A small radio board reports the load under a prosthetic foot, and this part carries it on the outer side of the running shoe. The shoe's padded collar is 7.7 mm thick there, soft, and its top edge is 108 mm above the ground; the padding reaches 26 mm down from the edge. The board is 24 mm wide, 52 mm long and 4.6 mm thick over its components, and weighs 12 g with its cell. A charging socket 9 mm wide is at its lower end and must stay reachable, and a thin lead enters from above. The part goes on and off by hand, without tools, and must stay put at a fast walk. Ten a year are needed.

The soft collar can serve as the spring, so the part is a hook over its edge with a pocket outside. The gap in the hook is 6.3 mm, which squeezes the 7.7 mm padding by 1.4 mm. The inner leg reaches 22 mm down, within the padding, and its last 4 mm lean away so that it slides on.

PA12, printed from powder, bends without cracking at a 1.5 mm wall and needs no mould for ten pieces.

The pocket is 26 mm wide and 8 mm deep inside, which takes the board with 1 mm at each edge and room for tape and cell. It is open at the top for the lead and for lifting the board out. The board stands on a floor with a notch 13 mm wide, so a charging plug reaches the 9 mm socket from below. The front wall covers only 29 mm of the board's height.

The part in build123d (millimetres):

```python
"""Transmitter clip. A pocket for the radio board, hooked over the shoe's collar."""

import math
from build123d import *

CLIP_X, CLIP_Y, CLIP_Z, CLIP_W, CLIP_T, CLIP_BITE = (36, 43), 42, (50, 108), 30, 1.5, 0.7
CHARGE_NOTCH = 13


def outline(corners, closed=True):
    """A face inside (u, v, radius) corners; an open line if not closed."""
    points = [Vector(c[0], c[1]) for c in corners]
    bends = []
    for i, p in enumerate(points):
        radius = corners[i][2] if len(corners[i]) > 2 else 0
        if not radius:
            bends.append((p, None, p))
            continue
        a, b = (points[i - 1] - p).normalized(), (points[(i + 1) % len(points)] - p).normalized()
        half = math.radians(a.get_angle(b)) / 2
        reach = radius / math.tan(half)
        bends.append((p + a * reach, p + (a + b).normalized() * (radius / math.sin(half) - radius), p + b * reach))
    edges = []
    for i, (start, middle, end) in enumerate(bends):
        if middle is not None:
            edges.append(Edge.make_three_point_arc(start, middle, end))
        following = bends[(i + 1) % len(bends)][0]
        if (closed or i < len(bends) - 1) and (following - end).length > 1e-6:
            edges.append(Edge.make_line(end, following))
    if not closed:
        return Wire(edges)
    face = Face(Wire(edges))
    return face if face.normal_at().Z > 0 else -face


def rectangle(u, v, radius=0):
    return outline([(u[0], v[0], radius), (u[1], v[0], radius), (u[1], v[1], radius), (u[0], v[1], radius)])


def front(y):
    """The plane at y, with X and Z as its axes; it faces forward."""
    return Plane.XZ.offset(-y)


def level(z):
    return Plane.XY.offset(z)


def block(x, y, z, mode=Mode.ADD, radius=0):
    extrude(level(z[0]) * rectangle(x, y, radius), amount=z[1] - z[0], mode=mode)


CLIP_SPAN = (CLIP_Y - CLIP_W / 2, CLIP_Y + CLIP_W / 2)

(low, high), jaw, back = CLIP_Z, CLIP_X[0] + CLIP_BITE, CLIP_X[1]
y = (CLIP_SPAN[0] + 0.5, CLIP_SPAN[1] - 0.5)
with BuildPart() as clip:
    hook = [(back + CLIP_T, low), (back + CLIP_T, high + CLIP_T, 2), (jaw - CLIP_T, high + CLIP_T, 2), (jaw - CLIP_T, high - 18),
            (jaw - CLIP_T - 1.2, high - 22), (jaw - 1.2, high - 22), (jaw, high - 18), (jaw, high), (back, high), (back, low)]
    extrude(front(y[1]) * outline(hook), amount=y[1] - y[0])
    block((back, back + 11), y, (low + 13, low + 42), radius=2)
    block((back, back + 11), y, (low, low + CLIP_T), radius=2)
    block((back + CLIP_T, back + 11 - CLIP_T), (y[0] + CLIP_T, y[1] - CLIP_T), (low + CLIP_T, high), Mode.SUBTRACT)
    block((back, back + 11), (CLIP_Y - CHARGE_NOTCH / 2, CLIP_Y + CHARGE_NOTCH / 2), (low, low + CLIP_T), Mode.SUBTRACT)   # for the charging plug

result = clip.part
```
